- We ship 3,000 vacuum pumps a year, each with an open inlet that must arrive free of dust. Design the cover that closes it in transport and storage.
- The datum is the inlet face, a flat aluminium ring of 130 mm outside diameter. It is also the sealing face, so it must not be scratched.
- Inside it is a recess of 102.2 mm diameter and 4.5 mm depth, with a 0.5 mm chamfer at its mouth. The cover may grip here.
- A fine domed screen lies in the inlet and must not be touched. Its crown is 0.3 mm below the face. It falls as a shallow sphere to 4.7 mm below at radius 43 mm, and is flat from there outward.
- The cover is pushed in and taken out by hand, without loose fasteners. It must be noticed before anyone clamps the pump to a chamber.
- It comes off before the pump runs, so it sees neither vacuum nor heat.

LDPE is soft enough to lie on the sealing face without scratching it, and it gives when pressed into the recess. Red makes the cap hard to overlook.

A flat brim of 128 mm diameter lies on the face. It touches over a band 12.4 mm wide, and this is what keeps dust out.

The grip comes from a trough 4 mm deep, which ends 0.7 mm above the screen's flat rim. Its outer wall has 0.1 mm of play in the recess. Twelve small ribs stand out from it and are squeezed by 0.3 mm each. Squeezing the whole wall that much would take far more force. The ribs taper at the bottom, so they find their way in.

Inside the trough the middle steps up to 8 mm above the face. A plug 4 mm deep all over would crush the dome, and a middle level with the face would not keep off the screen either. The gap over the crown would be only 0.3 mm, and a 1.5 mm sheet of LDPE 81 mm across bends by about 0.5 mm under a single newton at its centre. A hand's push of 30 N there bends it by some 6 mm. The raised middle has a gap of 8.3 mm, so about 2 mm is left under that push.

The wall is about 1.5 mm throughout, with 2 mm in the pull tab, and no shape is undercut, so a plain two-part mould with a central gate makes it. The brim ends 1 mm inside the flange's edge, so a finger finds nothing to get under there and a tool would scratch the face. A tab 20 mm wide therefore reaches from the brim to 12 mm past the flange; lifting the cap by it should be tried on the first mouldings.

The model, in FreeCAD:

```python
"""Shipping cap. A flat brim with a pull tab, a trough whose ribbed outer wall grips the inlet's recess, and a raised middle."""

import FreeCAD as App
import Part
from FreeCAD import Vector

RECESS_R, FLANGE_R = 51.1, 65
CAP_R, CAP_T, CAP_DEPTH, CAP_BOSS_R = 64, 1.5, 4, 42
CAP_RISE = 8  # height of the middle over the face; a hand's push bends it by some 6
TAB_W, TAB_REACH, TAB_T, TAB_ROOT = 20, 12, 2, 56  # reach past the flange; radius at which the tab starts on the brim
CAP_RIBS, RIB_R, RIB_SQUEEZE = 12, 0.8, 0.3

ORIGIN, Z_AXIS = Vector(0, 0, 0), Vector(0, 0, 1)


def turned(outline):
    points = [Vector(x, 0, z) for x, z in outline]
    return Part.Face(Part.makePolygon(points + points[:1])).revolve(ORIGIN, Z_AXIS, 360)


grip, floor = RECESS_R - 0.1, CAP_T - CAP_DEPTH
cap = turned([(0, CAP_RISE), (CAP_BOSS_R - CAP_T, CAP_RISE), (CAP_BOSS_R - CAP_T + 1, -CAP_DEPTH), (grip - 0.6, -CAP_DEPTH), (grip, -2.5), (grip, 0), (CAP_R, 0), (CAP_R, CAP_T),
              (grip - CAP_T + 0.2, CAP_T), (grip - CAP_T - 0.2, floor), (CAP_BOSS_R + 0.9, floor), (CAP_BOSS_R - 0.1, CAP_RISE + CAP_T), (0, CAP_RISE + CAP_T)])
rims = [e for e in cap.Edges if isinstance(e.Curve, Part.Circle)
        and (e.Curve.Radius < grip - 0.01 or e.Curve.Center.z > 0.01)]
cap = cap.makeFillet(0.8, rims)

# drawn on the side towards the middle, which keeps the rib's seam inside the wall
rib = turned([(0, 0.5 - CAP_DEPTH), (0.6 - RIB_R, 0.5 - CAP_DEPTH), (-RIB_R, -2), (-RIB_R, 0), (0, 0)])
rib = rib.translated(Vector(RECESS_R + RIB_SQUEEZE - RIB_R, 0, 0))
ribs = [rib.rotated(ORIGIN, Z_AXIS, (i + 0.5) * 360 / CAP_RIBS) for i in range(CAP_RIBS)]
# pull tab, between two ribs
tab = Part.makeBox(FLANGE_R + TAB_REACH - TAB_ROOT, TAB_W, TAB_T, Vector(TAB_ROOT, -TAB_W / 2, 0))
tab = tab.makeFillet(4, [e for e in tab.Edges if e.BoundBox.ZLength > 1])
cap = cap.multiFuse(ribs + [tab]).removeSplitter()

cap = cap.cut(Part.makeTorus(1.4, 0.6, Vector(0, 0, CAP_RISE + CAP_T + 0.2)))  # dimple round the gate

result = cap
Part.show(result)
```
